In a relay socket, one conductor must join a terminal screw to the spring fork that grips a relay pin, carrying 10 A in a closed plastic chamber. Take the M3.5 screw's axis as datum, with y pointing inward: the fork stands at (4.65, 10.475), its shoulders level with the wires' seat, its 4.5 mm width along y, and has a 2.4 x 0.8 mm tang to be riveted from below. A nut 7.6 mm wide, reaching 3.6 mm inward, lies underneath in a pocket with 0.1 mm play, and a ledge of the body begins 2.9 mm outward of the screw. Partitions 1.2 mm thick run from the hub centre at (4.65, 20), one through (1.25, 8.4) to (-1.85, 4.3), the other through (7.55, 10.1) to (7.55, 4.3); the hub is 12.8 mm across. The need is 300,000 a year.

Screw and fork stand on one level, so the strap can stay flat: a single blank of 1 mm brass, pierced, blanked and nickel plated. Brass conducts well and takes the riveting.

The pad copies the nut's 7.6 mm width and its 3.6 mm inward reach, so the pocket locates both. Outward it stops at 2.8 mm, just short of the ledge. That leaves 1 mm of metal beside the 3.6 mm screw hole, one thickness, which a punch can hold.

From the fork the band runs 2 mm straight outward and then slants to the screw, keeping clear of both partitions. It is 2.6 mm wide. Over 11.7 mm that is about 0.3 milliohm, or 0.03 W at 10 A.

The fork's end widens to a rounded pad of 4.7 x 3 mm under the fork's shoulders. Its 2.45 x 0.85 mm slot leaves just over 1 mm on each side for riveting.

The model, in CadQuery:

```python
"""Strap F."""

from math import atan2, degrees, hypot
import cadquery as cq

PLAY = 0.2
PIN_R = 19.05 / 2
HALF_L = 25.5
BAY_PITCH = 9.3
SCREW_IN = 5.5
STRAP_T, STRAP_W, STRAP_END, PAD_FRONT = 1, 2.6, 3, 2.8
FORK_T = 0.8
FORK_HALF = 2.25
FORK_TANG = 2.4
NUT_W = 7.6
NUT_L = 7.2
NUT_R = 1
SCREW_D = 3.5

# The screw is at the origin; the pin and the bend are placed from it
PIN = (BAY_PITCH / 2, HALF_L - SCREW_IN - PIN_R)
BEND = (PIN[0], PIN[1] - 2)


def track(points, width):
    """A band with round ends along the points."""
    band = cq.Workplane("XY")
    for (ax, ay), (bx, by) in zip(points, points[1:]):
        dx, dy = bx - ax, by - ay
        band = band.union(
            cq.Workplane("XY")
            .center((ax + bx) / 2, (ay + by) / 2)
            .slot2D(hypot(dx, dy) + width, width, degrees(atan2(dy, dx)))
            .extrude(STRAP_T / 2, both=True)
        )
    return band


def make_strap():
    """Joins the screw, at the origin, to the receptacle of its pin"""
    pad = (
        cq.Workplane("XY")
        .box(NUT_W, NUT_L / 2 + PAD_FRONT, STRAP_T)
        .edges("|Z")
        .fillet(NUT_R)
        .translate((0, (NUT_L / 2 - PAD_FRONT) / 2, 0))
    )
    end = (
        cq.Workplane("XY")
        .center(*PIN)
        .slot2D(2 * FORK_HALF + PLAY, STRAP_END, 90)
        .extrude(STRAP_T / 2, both=True)
    )
    screw_hole = cq.Workplane("XY").circle(SCREW_D / 2 + 0.05).extrude(STRAP_T, both=True)
    tang_hole = (
        cq.Workplane("XY")
        .center(*PIN)
        .rect(FORK_T + 0.05, FORK_TANG + 0.05)
        .extrude(STRAP_T, both=True)
    )
    return (
        pad.union(track([PIN, BEND, (0, 0)], STRAP_W))
        .union(end)
        .cut(screw_hole)
        .cut(tang_hole)
    )


result = make_strap()
```
